We need the small gear that turns a robot arm's base axis, 400 a year. It sits on a servo motor whose shaft points straight down. Heights below count upward from the shaft's end.

- Shaft: 22 mm across and 55 long. Its key is 6 wide, stands 2.4 proud and runs from 3 to 35 mm.
- Mating wheel: 100 teeth, module 1.5, 20° pressure angle, its axis 97.5 mm from the shaft's. Its teeth lie between 1 and 17 mm, and each is already thinned by 0.08 mm. The pair should have about 0.15 mm of play.
- Room: a round well 54 mm across. Its floor is 3 mm below the shaft's end, and the motor's pilot comes down to 49 mm.

An emergency stop puts 23 N m on the gear. Top speed is 3,600 rpm, in grease. Nothing but your part keeps it from sliding off the shaft.

The centre distance fixes the count: 2 × 97.5 / 1.5 − 100 = 30 teeth, 48 mm over the tips, which clears the well by 3 mm all round. Thinning these teeth by 0.08 too gives 0.16 mm of play.

At 23 N m the teeth carry 23 / 0.0225 = 1,020 N. Bending is mild, about 120 N/mm², but contact pressure is near 650 N/mm², which would pit soft steel if such stops came often. So it is 16MnCr5, hobbed and case-hardened, with the bore ground afterwards.

The teeth are 18 mm wide and overlap the wheel by 1 mm at each side, so a small error in height costs no contact.

Above them a 40 mm hub brings the length to 40. It is smaller than the 41.25 mm root circle, so the hob runs out freely. An M5 set screw through the hub, 28 mm up, bears on the key and holds the gear up. The hub leaves 6.2 mm of thread over the keyway.

The part in FreeCAD (millimetres):

```python
"""Pinion."""

import math

import FreeCAD as App
import Part
from FreeCAD import Vector


def polar(r, angle):
    return r * math.cos(math.radians(angle)), r * math.sin(math.radians(angle))


MOTOR_130_SHAFT = 22  # the motor of the base axis
MOTOR_130_KEY = (6, 6, 32)  # ISO 773: width, height, length
GEAR_MODULE = 1.5
PINION_TEETH = 30
GEAR_BACKLASH = 0.08
PINION_WIDE = 18
PINION_LONG = 40
PINION_HUB = 36


def stepped(outside, inside, lead=0.5):
    """The profile of a turned piece from its steps (diameter, from, to), outside and inside. Both ends are chamfered."""

    def side(steps, out):
        points = []
        for k, (d, start, end) in enumerate(steps):
            first = lead if k == 0 else 0
            last = lead if k == len(steps) - 1 else 0
            if first:
                points.append((d / 2 - out * first, start))
            points += [(d / 2, start + first), (d / 2, end - last)]
            if last:
                points.append((d / 2 - out * last, end))
        return points

    return side(outside, 1) + side(inside, -1)[::-1]


def tooth_half_angle(teeth, module, r, backlash):
    def involute(a):
        return math.tan(a) - a

    base = module * teeth / 2 * math.cos(math.radians(20))
    return (math.pi * module / 2 - backlash) / (module * teeth) + involute(math.radians(20)) - involute(math.acos(min(1, base / r)))


def cut_teeth(shape, teeth, start, end):
    """Involute gaps; the first tooth points along x."""
    pitch_r = GEAR_MODULE * teeth / 2
    radii = [pitch_r + GEAR_MODULE * k for k in (-1.25, -0.7, 0, 0.55, 1.1)]
    flank = [(r, math.degrees(tooth_half_angle(teeth, GEAR_MODULE, r, GEAR_BACKLASH))) for r in radii]
    outline = [Vector(*polar(r, 360 * k / teeth + side * a), start) for k in range(teeth) for side in (-1, 1) for r, a in flank[::-side]]
    gear = Part.Face(Part.makePolygon(outline + outline[:1])).extrude(Vector(0, 0, end - start))
    gaps = Part.makeCylinder(pitch_r + 5, end - start, Vector(0, 0, start)).cut(gear)
    return shape.cut(gaps)


def keyway_top(shaft, key):
    return round(shaft / 2 + key[1] * 0.4 + 0.4, 1)


def keyway(shaft, key, start, end):
    """The keyway of a hub, along x."""
    return Part.makeBox(keyway_top(shaft, key), key[0], end - start, Vector(0, -key[0] / 2, start))


PINION = stepped(
    [(GEAR_MODULE * (PINION_TEETH + 2), 0, PINION_WIDE), (PINION_HUB + 4, PINION_WIDE, PINION_LONG)],
    [(MOTOR_130_SHAFT, 0, PINION_LONG)],
)
PINION_SCREW_Z = 28
PINION_SET_SCREW = Vector((PINION_HUB + 4) / 2, 0, PINION_SCREW_Z)


def make_pinion():
    points = [Vector(r, 0, z) for r, z in PINION]
    section = Part.Face(Part.makePolygon(points + points[:1]))
    # the seam of the turned faces lies in a tooth gap and in the keyway
    section = section.rotated(Vector(0, 0, 0), Vector(0, 0, 1), 180 / PINION_TEETH)
    pinion = section.revolve(Vector(0, 0, 0), Vector(0, 0, 1), 360)
    pinion = cut_teeth(pinion, PINION_TEETH, 0, PINION_WIDE)
    pinion = pinion.cut(keyway(MOTOR_130_SHAFT, MOTOR_130_KEY, 0, PINION_LONG))
    return pinion.cut(Part.makeCylinder(5 / 2, 8, PINION_SET_SCREW, Vector(-1, 0, 0)))


result = make_pinion()
Part.show(result)
```
